A robot's upper body stands on a single mast, and this piece carries the mast's foot across the chassis. Datum: mast axis, x left, y rearward, z = 0 at the piece's underside.

- Two frame rails support it from x = 101 to 126 on each side, with M6 at (±112, -67) and (±112, 23).
- The mast's foot, 96 x 126 mm centred at (0, -15), stands on top. Its M6 bolts come from below at (±35, 35) and (±35, -64).
- Two suspension springs push up from below with 32 N each at (±144, 33). An M5 screw from above holds each spring's guide.
- Three motor leads a side pass through near (±74, -24); the largest plug is 23 x 6 mm.
- Worst load: a sideways push on the body, 46 N m at this level.

200 a year, dry indoor use.

The deck is a short bridge: the mast's moment arrives near the middle and leaves at the rails. For 46 N m the rail screws see 46 / 0.224 = 205 N. At the mast bolts the bending is 205 x 77 mm = 15.8 N m. A 130 mm wide plate, less two holes and 6 mm thick, has 700 mm³ there, so the stress is about 23 MPa. Flat S235, laser-cut and zinc-plated, is enough without ribs.

The main rectangle is 252 mm wide and ends flush with the rails' outer faces. The springs stand beyond them, so a 30 mm wide band with round ends reaches out on each side to carry their guides.

The lead openings are 36 x 64 mm slots, which pass the plugs. They start 8 mm outside the mast's foot and leave 66 mm of plate beside them, where the bending has already fallen by half.

The model, in build123d:

```python
"""Mast deck."""

from build123d import *

HEAVY = 6
AXLE_Y = -27
RAIL_X = 126
RAIL_Y = -22
DECK_SCREW_X, DECK_SCREW_PITCH = 112, 90
WEB_X = 158
SPRING_X = -14
SPRING_Y = 60
MAST_FOOT = (96, 126)
MAST_FOOT_Y = -15
MAST_BOLTS = [(s * 35, y) for s in (1, -1) for y in (35, -64)]
CLEAR = {3: 3.4, 4: 4.5, 5: 5.5, 6: 6.6}
SIDES = (1, -1)


def grid(dx, dy):
    return [(x * dx / 2, y * dy / 2) for x in SIDES for y in SIDES]


DECK_SCREWS = [(x, RAIL_Y + y) for x, y in grid(2 * DECK_SCREW_X, DECK_SCREW_PITCH)]
SPRINGS = [(s * (WEB_X + SPRING_X), AXLE_Y + SPRING_Y) for s in SIDES]
DECK_CABLES = [(s * 74, -24) for s in SIDES]

with BuildPart() as deck:
    with BuildSketch():
        with Locations((0, MAST_FOOT_Y)):
            RectangleRounded(2 * RAIL_X, MAST_FOOT[1] + 4, 8)
        with Locations((0, SPRINGS[0][1])):
            SlotCenterToCenter(2 * SPRINGS[0][0], 30)
        with Locations(DECK_CABLES):
            SlotOverall(64, 36, 90, mode=Mode.SUBTRACT)
    extrude(amount=HEAVY)
    for places, d in ((DECK_SCREWS + MAST_BOLTS, CLEAR[6]), (SPRINGS, CLEAR[5])):
        with Locations(places):
            Hole(d / 2)

result = deck.part
```
